- Joins a small gearmotor's shaft to a field robot's wheel. The wheel must come off with hand tools.
- Datum: z along the axle from the wheel's middle plane, outboard positive.
- Shaft: 4 mm, with a flat 1.5 mm from its axis over the last 8 mm; it ends at z = -5.5. The arm's end face is at z = -15.
- Wheel: a hexagon socket, 12.3 mm across flats, from z = 2 to its floor at z = 8. An M4 x 12 screw holds the wheel, with its head on z = 13.
- Torque up to 1.08 N m in both directions; 75 N across the axle at z = 0.
- Soil and damp. 60 a year.

The socket wants 12 mm flats, and hexagon bar already has them. So the hub is turned from 12 mm brass C360, which cuts easily, and nickel-plated against damp.

Only the outer 6 mm stay hexagonal. The rest is turned down to 11 mm and ends at z = -12.5, which leaves 2.5 mm to the arm. The six corners press square on the socket's flats, 3.2 mm from the middle of each, so at 1.08 N m they carry about 56 N each.

The 4 mm bore is 8.5 mm deep. It takes 7 mm of shaft and leaves 1.5 mm at the bottom, so the shaft never decides where the hub sits. An M3 set screw at z = -9 presses on the flat, near the middle of that grip.

From the outer end an M4 thread runs 9 mm deep, and the wheel screw enters it by 7. A 3.3 mm hole, the thread's tapping drill, joins the two bores.

CAD program (FreeCAD, mm):

```python
"""Hub."""

import math

import FreeCAD as App
import Part
from FreeCAD import Vector

HUB_AF, HUB_HEX, HUB_D, HUB_IN, HUB_OUT = 12, 6, 11, -12.5, 8
HUB_BORE, HUB_THREAD, HUB_SET = 8.5, 9, 3.5
SHAFT_D = 4
TAP_DRILL_M4 = 3.3
EDGE = 0.4
X = Vector(1, 0, 0)
Z = Vector(0, 0, 1)


def bore(shape, at, way, d, length):
    """Cuts away a cylinder that starts at the point and runs along way."""
    return shape.cut(Part.makeCylinder(d / 2, length, at, way))


corner = HUB_AF / 2 / math.cos(math.pi / 6)
points = [Vector(corner * math.cos(i * math.pi / 3), corner * math.sin(i * math.pi / 3), HUB_IN) for i in range(6)]
hexagon = Part.Face(Part.makePolygon(points + points[:1]))
hub = hexagon.extrude(Z * (HUB_OUT - HUB_IN))

# The profile starts at the middle of a flat, so the seam does not split a corner's chamfer
outline = [(0, HUB_IN), (HUB_D / 2 - EDGE, HUB_IN), (HUB_D / 2, HUB_IN + EDGE), (HUB_D / 2, HUB_OUT - HUB_HEX), (7, HUB_OUT - HUB_HEX), (7, HUB_OUT - 1), (6, HUB_OUT), (0, HUB_OUT)]
points = [Vector(0, r, z) for r, z in outline]
profile = Part.Face(Part.makePolygon(points + points[:1]))
hub = hub.common(profile.revolve(Vector(0, 0, 0), Z, 360))

hub = bore(hub, Vector(0, 0, HUB_IN), Z, TAP_DRILL_M4, HUB_OUT - HUB_IN)
hub = bore(hub, Vector(0, 0, HUB_IN), Z, SHAFT_D, HUB_BORE)
hub = bore(hub, Vector(0, 0, HUB_OUT), -Z, 4, HUB_THREAD)  # M4 for the wheel screw
hub = bore(hub, Vector(0, 0, HUB_IN + HUB_SET), -X, 3, HUB_D)  # M3 for the set screw

result = hub.removeSplitter()
Part.show(result)
```
